Dust and bursts of gas from venting must not hit the hot wire of a vacuum gauge directly, yet gas has to reach it freely; this part stands between the two. Take the shoulder where the inlet narrows as the datum. In front of it the inlet is 10 mm across and 7.5 mm long up to the port's recess. Behind it the chamber is 5.5 mm H7, and the first wire support stands 3.38 mm in. The part has to hold in that chamber without glue or solder, because it sits in high vacuum. Venting can push it inward with up to 10 bar, and pumping down can pull it outward with 1 bar. The gauge is made 20,000 times a year.

The need is a screen with no straight path to the wire. 304L suits the vacuum, and a round part with one blind bore is quick to turn from bar.

The nose is 5 mm across and closed, which leaves a ring 2.5 mm wide for gas in the 10 mm inlet. One 2 mm cross drilling makes two side holes into a 3.4 mm bore. That bore is 9.2 mm deep, under three diameters, so an ordinary drill reaches it, and it opens into the chamber.

A 3 mm spigot of 5.54 mm h8 presses into the 5.5 mm H7 chamber with 0.01 to 0.04 mm of interference; a short taper leads it in. It ends 0.38 mm short of the wire support. A 7 mm brim stops on the shoulder, sets the depth and takes the inward push: 1 MPa x 38 mm² = 38 N. The outward pull is only 0.1 MPa x 24 mm² = 2.4 N, which the press fit holds.

CAD program (FreeCAD, mm):

```python
"""Guard tube. The baffle in the inlet: gas reaches the cell through its side holes.

Y runs from the closed end toward the wire; the inlet's shoulder, the brief's datum, is at Y = 7.
"""

from math import radians, tan
import FreeCAD as App
import Part
from FreeCAD import Vector

EDGE = 0.3
BORE_END, CELL_D = 10, 5.5  # the shoulder, and the chamber's bore; BORE_END and GUARD_Y count from the port's sealing face
GUARD_D, GUARD_Y = 5, 3
GUARD_L = BORE_END - GUARD_Y
BRIM_D, BRIM_T, SPIGOT_L, SPIGOT_TIGHT, SPIGOT_LEAD = 7, 0.8, 3, 0.04, (0.15, 0.5)  # pressed into the cell's mouth
GUARD_BORE, GUARD_FLOOR, DRILL_POINT = 3.4, 0.8, 140
VENT_D, VENT_Y = 2, 4.4  # gas holes, from the closed end

nose, brim, spigot, bore = GUARD_D / 2, BRIM_D / 2, (CELL_D + SPIGOT_TIGHT) / 2, GUARD_BORE / 2
end, cone = GUARD_L + SPIGOT_L, bore / tan(radians(DRILL_POINT / 2))

points = [(0, 0), (nose - EDGE, 0), (nose, EDGE), (nose, GUARD_L - BRIM_T), (brim, GUARD_L - BRIM_T),
          (brim, GUARD_L), (spigot, GUARD_L),
          (spigot, end - SPIGOT_LEAD[1]), (spigot - SPIGOT_LEAD[0], end), (bore, end),
          (bore, GUARD_FLOOR + cone), (0, GUARD_FLOOR), (0, 0)]
half = Part.Face(Part.makePolygon([Vector(x, y, 0) for x, y in points]))
guard = half.revolve(Vector(0, 0, 0), Vector(0, 1, 0), 360)
vent = Part.makeCylinder(VENT_D / 2, BRIM_D, Vector(0, VENT_Y, -brim))
guard = guard.cut(vent)

result = guard
Part.show(result)
```
